Design the cover for a stainless box that holds oxygen valves and is kept under extraction.

The box's open front is 500 mm wide and 780 mm high outside. Measured from its centre, M5 nuts are fixed inside both side walls at ±250 mm height, 10 mm behind the rim. Air leaves by a duct of 46.8 mm bore in the roof of the box, and must sweep past every joint on its way, so fresh air has to come in through the cover.

Another assembly is drawn past in front during service, so the cover may stand no more than 15 mm ahead of the rim. It is removed for maintenance and carries no load. 20 a year.

Air leaves at the top, so it must enter at the bottom. Six slots, each 100 × 6 mm, lie in two rows near the lower edge. Together they open about 3,550 mm², twice the duct's 1,720 mm², so they hardly throttle the flow.

The cover is a shallow tray of 1.5 mm stainless 304, whose 20 mm flanges lap 17 mm over the box on all four sides. It measures 503.6 × 783.6 mm outside, which leaves 0.3 mm of play all round. Its face stands only 3 mm ahead of the rim.

Four 5.5 mm holes in the side flanges meet the fixed nuts, so the screws go in from the sides and add nothing in front. Laser cutting and four folds make it without special tools. The corners are relieved so that the flanges can be bent freely.

The part in FreeCAD (millimetres):

```python
"""Gas box lid. Laps over the box; air sweeps from its slots past every joint to the extract duct.

Centred on the box, with y up; the lid's outer face lies on z = 0 and the box's rim on z = -3.
"""

import math

import FreeCAD as App
import Part
from FreeCAD import Vector


def pair(half):
    return (-half, half)


UP = Vector(0, 0, 1)
RIGHT = Vector(1, 0, 0)
CLEAR = {3: 3.4, 4: 4.5, 5: 5.5, 6: 6.6, 8: 9, 10: 11, 12: 13.5}  # clearance holes
SHEET, BEND_R = 1.5, 1.5  # the cut edges are to be broken 0.3 by hand
GAS_BOX = (500, 780, 155)
LID_PLAY = 0.3
LID_LAP = 20
LID_SCREW_IN = 10
LID_SCREW_VS = pair(250)


def fold(edge, depth, length, turn, thick=SHEET):
    """A flange bent toward -z at x = edge, turned about z to its side."""
    bend = max(BEND_R, thick) + thick
    y = -length / 2
    centre = Vector(edge - bend, y, -bend)
    diagonal = Vector(math.sqrt(0.5), 0, math.sqrt(0.5))
    outer_top = Vector(edge - bend, y, 0)
    outer_side = Vector(edge, y, -bend)
    outer_end = Vector(edge, y, -depth)
    inner_end = Vector(edge - thick, y, -depth)
    inner_side = Vector(edge - thick, y, -bend)
    inner_top = Vector(edge - bend, y, -thick)
    profile = Part.Wire([
        Part.Arc(outer_top, centre + diagonal * bend, outer_side).toShape(),
        Part.makeLine(outer_side, outer_end),
        Part.makeLine(outer_end, inner_end),
        Part.makeLine(inner_end, inner_side),
        Part.Arc(inner_side, centre + diagonal * (bend - thick), inner_top).toShape(),
        Part.makeLine(inner_top, outer_top),
    ])
    flange = Part.Face(profile).extrude(Vector(0, length, 0))
    return flange.rotated(Vector(0, 0, 0), UP, turn)


def tray(wide, high, depths, thick=SHEET):
    """A sheet with its outer face on z = 0 and flanges (right, top, left, bottom; 0 for none), relieved at the corners."""
    bend = max(BEND_R, thick) + thick
    right, top, left, bottom = (size / 2 - bend * bool(depth) for size, depth in zip((wide, high) * 2, depths))
    sheet = Part.makeBox(left + right, bottom + top, thick, Vector(-left, -bottom, -thick))
    flanges = []
    for k, depth in enumerate(depths):
        across, along = ((wide, high), (high, wide))[k % 2]
        relief = (bend + 0.5) * bool(depths[k - 1] or depths[k - 3])
        if depth:
            flanges.append(fold(across / 2, depth, along - 2 * relief, 90 * k, thick))
    return sheet.multiFuse(flanges).removeSplitter()


def slot(x, y, z, length, width, depth):
    """A round-ended slot along x, centred on x, y and rising from z."""
    r = width / 2
    half = length / 2 - r
    a, b = Vector(x - half, y - r, z), Vector(x + half, y - r, z)
    c, d = Vector(x + half, y + r, z), Vector(x - half, y + r, z)
    outline = Part.Wire([
        Part.makeLine(a, b),
        Part.Arc(b, Vector(x + half + r, y, z), c).toShape(),
        Part.makeLine(c, d),
        Part.Arc(d, Vector(x - half - r, y, z), a).toShape(),
    ])
    return Part.Face(outline).extrude(Vector(0, 0, depth))


wide, high = (size + 2 * (LID_PLAY + SHEET) for size in GAS_BOX[:2])
lid = tray(wide, high, [LID_LAP] * 4)
holes = [
    Part.makeCylinder(CLEAR[5] / 2, wide, Vector(-wide / 2, v, -SHEET - BEND_R - LID_SCREW_IN), RIGHT)
    for v in LID_SCREW_VS
]
slots = [
    slot(x, 70 - high / 2 + y, -SHEET, 100, 6, SHEET)
    for x in (-140, 0, 140)
    for y in pair(10)
]
lid = lid.cut(holes + slots)

result = lid
Part.show(result)
```
